Each of a drone's two landing legs is a carbon tube that slopes outward to a skid. This part joins the tube's top to a flat horizontal beam under the fuselage.

Datum: where the tube's axis meets the beam's underside.

- The tube is 25 mm outside and 23 mm inside. Its axis leans 24° from vertical, and its upper end stops 68 mm from the datum along the axis.
- Four M3 screws come down through the beam, 22 mm apart across the aircraft and 24 mm fore and aft, and reach 5.6 mm below its underside.
- A hard landing pushes up with 490 N at the skid, 130 mm outboard of the datum.
- A damaged tube must be replaceable with a hand tool, without taking the joint off the beam.
- Used outdoors; 300 a year.

At the beam the landing gives 490 N × 0.130 m = 64 N m, so the joint needs a broad head there and a long grip on the tube. Everything but the sloping face and the clamp is round about the tube's axis, so I turn it from 6061-T6 and then mill the top off at 24°. That leaves a flat, horizontal face on a 44.45 mm head, with room for the four M3 threads, 7 mm deep.

The tube enters 41 mm and stops on a shoulder where the bore narrows to 23 mm. Between shoulder and head the body is 27 mm outside. At the top of this waist the stress is 490 × 121 / 915 mm³ = 65 MPa, about a quarter of yield.

A 1.2 mm saw slit on the outboard side and one M3 screw through milled ears clamp the tube. Loosening that screw frees the leg. Wet carbon corrodes bare aluminium and could seize the tube in its bore, so the finished part is anodised.

CAD program (OpenSCAD, mm):

```openscad
/* Leg socket. z runs up the tube's axis from the skid's axis, and +x is outboard. The brief's datum is at z = LEG_TOP, 320.9 mm; the vertical leans 24° from z toward +x. */

$fn = 96;
eps = 0.01;

DECK_T = 1.52;
FLOOR = 315;
LOWER_DECK = FLOOR - DECK_T;
TUBE_D = 25;
EAR_W = 11;
SLIT = 1.2;
CAP_D = 28;
SPLAY = 24;
SKID_Z = CAP_D / 2;
BEAM_T = 6.35;
BEAM_Z = LOWER_DECK - BEAM_T;
LEG_TOP = (BEAM_Z - SKID_Z) / cos(SPLAY);
LEG_FOOT = 13;
LEG_LENGTH = 240;
SOCKET_MOUTH = 212;
SOCKET_D = 29;
SOCKET_HEAD_D = 44.45;
SOCKET_EAR = 22;
SOCKET_SCREW_PITCH = [22, 24];
CLAMP_X = 17.5;

// M3 thread
PITCH = 0.5;
CORE = 2.5;

SAW_D = 40;
SOCKET_EAR_H = 14;
SOCKET_HEAD = 13;
SOCKET_BORE = 23;
SOCKET_TAP = 7;
SOCKET_CLAMP_Z = SOCKET_MOUTH + 13;
SOCKET_SAW = [[30, SOCKET_MOUTH - 24], [30, SOCKET_MOUTH + 24]];
SOCKET_END = LEG_TOP + 10;

seat = LEG_FOOT + LEG_LENGTH;
ears = SOCKET_CLAMP_Z - SOCKET_EAR_H / 2;

// A blind thread's room, up from z = 0, with its core hole three pitches deeper.
module tapped(d, depth) {
    core = CORE / 2;
    end = depth + 3 * PITCH;
    rotate_extrude()
        polygon([[0, -eps], [d / 2, -eps], [d / 2, depth], [core, depth],
                 [core, end], [0, end + core / tan(59)]]);
}

// A round collar with a clamp ear along +x.
module clamp_outline(d, ear, width = EAR_W) {
    offset(r = -5) offset(delta = 5) {
        circle(d = d);
        translate([0, -width / 2]) square([ear, width]);
    }
}

// As turned, from the mouth up; the ring near the mouth is then milled to the clamp's ears.
module turned() {
    r = SOCKET_D / 2;
    head = SOCKET_HEAD_D / 2;
    rotate_extrude()
        polygon([
            [r - 0.5, SOCKET_MOUTH],
            [r, SOCKET_MOUTH + 0.5],
            [r, ears],
            [SOCKET_EAR, ears],
            [SOCKET_EAR, ears + SOCKET_EAR_H],
            [r, ears + SOCKET_EAR_H],
            [r, seat + 4],
            [r - 1, seat + 4],
            [r - 1, LEG_TOP - SOCKET_HEAD - 10],
            [head, LEG_TOP - SOCKET_HEAD + 2],
            [head, SOCKET_END],
            [SOCKET_BORE / 2, SOCKET_END],
            [SOCKET_BORE / 2, seat],
            [TUBE_D / 2, seat],
            [TUBE_D / 2, SOCKET_MOUTH + 0.5],
            [TUBE_D / 2 + 0.5, SOCKET_MOUTH]
        ]);
}

// Spot face, clearance and thread of a clamp screw that goes in from -y.
module clamp_holes(x, z) {
    translate([x, -EAR_W / 2 + eps, z]) rotate([90, 0, 0]) cylinder(d = 6.35, h = 12 + eps);
    translate([x, 0, z]) rotate([90, 0, 0]) cylinder(d = 3.4, h = 12);
    translate([x, 0, z]) rotate([-90, 0, 0]) cylinder(d = 3, h = 12);
}

module waste() {
    translate([0, 0, ears - eps])
        linear_extrude(SOCKET_EAR_H + 2 * eps)
            difference() {
                circle(30);
                clamp_outline(SOCKET_D + 0.4, 26);
            }
}

module saw_slit() {
    hull()
        for (p = SOCKET_SAW)
            translate([p[0], 0, p[1]])
                rotate([90, 0, 0])
                    cylinder(d = SAW_D, h = SLIT, center = true);
}

difference() {
    turned();
    waste();

    // Slanted top face and its screw holes
    translate([0, 0, LEG_TOP]) rotate([0, SPLAY, 0]) {
        translate([-40, -40, 0]) cube([80, 80, 40]);
        for (s = [1, -1], e = [-1, 1])
            translate([s * SOCKET_SCREW_PITCH[0] / 2, e * SOCKET_SCREW_PITCH[1] / 2, 0])
                rotate([180, 0, 0])
                    tapped(3, SOCKET_TAP);
    }

    saw_slit();
    clamp_holes(CLAMP_X, SOCKET_CLAMP_Z);
}
```
